- Covers the open slot on the outer face of a horizontal cabinet bar, to keep out dust and give the cabinet its colour.
- Bar: 820 mm long between two posts.
- Slot, measured down from the bar's face: a recess 10.4 mm wide and 1 mm deep, then a mouth 8.2 mm wide down to 4.5 mm, then a chamber 20.4 mm wide.
- It should lie flush and go in by hand, without tools, after all other assembly.
- It carries no load but must not fall out when the machine is rolled.
- Workshop air, occasional wiping, some spatter.
- Eight per machine: 800 a year.

A strip that snaps into the slot needs no screws or glue. Extruded PVC slot cover suits this: it is coloured right through, flexible and simply cut to 820 mm.

The top is 10 mm wide and 1 mm thick, so it fills the recess flush with 0.2 mm free at each side. Two legs, 1 mm thick, go down the mouth with 0.05 mm of play each. Their barbs stick out 0.4 mm and catch just behind the lip, at 4.55 mm. The tips taper, so thumb pressure bends each leg inward by 0.35 mm as it passes. The 6.1 mm space between the legs gives them room.

Without the barbs, the strip could fall out when the machine is rolled.

The part in FreeCAD (millimetres):

```python
"""Cross strip."""

import FreeCAD as App
import Part
from FreeCAD import Vector

WIDTH = 900
BAR = 40
SLOT = 8.2
LIP = 4.5
STRIP_W, STRIP_T = 10, 1
CROSS_L = WIDTH - 2 * BAR


def mirrored(half):
    """An outline that is symmetric about x = 0, from its right half."""
    return half + [(-x, y) for x, y in reversed(half)]


def strip_section():
    """A flush cover with two barbed legs that catch behind the slot's lips."""
    leg, barb = SLOT / 2 - 0.05, 0.4
    half = [(STRIP_W / 2, 0), (STRIP_W / 2, -STRIP_T), (leg, -STRIP_T), (leg, -LIP - 0.05), (leg + barb, -LIP - 0.05), (leg - 0.2, -LIP - 2), (leg - 1, -LIP - 2), (leg - 1, -STRIP_T)]
    points = [Vector(x, y, 0) for x, y in mirrored(half)]
    return Part.Face(Part.makePolygon(points + points[:1]))


section = strip_section()
length = CROSS_L

result = section.extrude(Vector(0, 0, length))
Part.show(result)
```
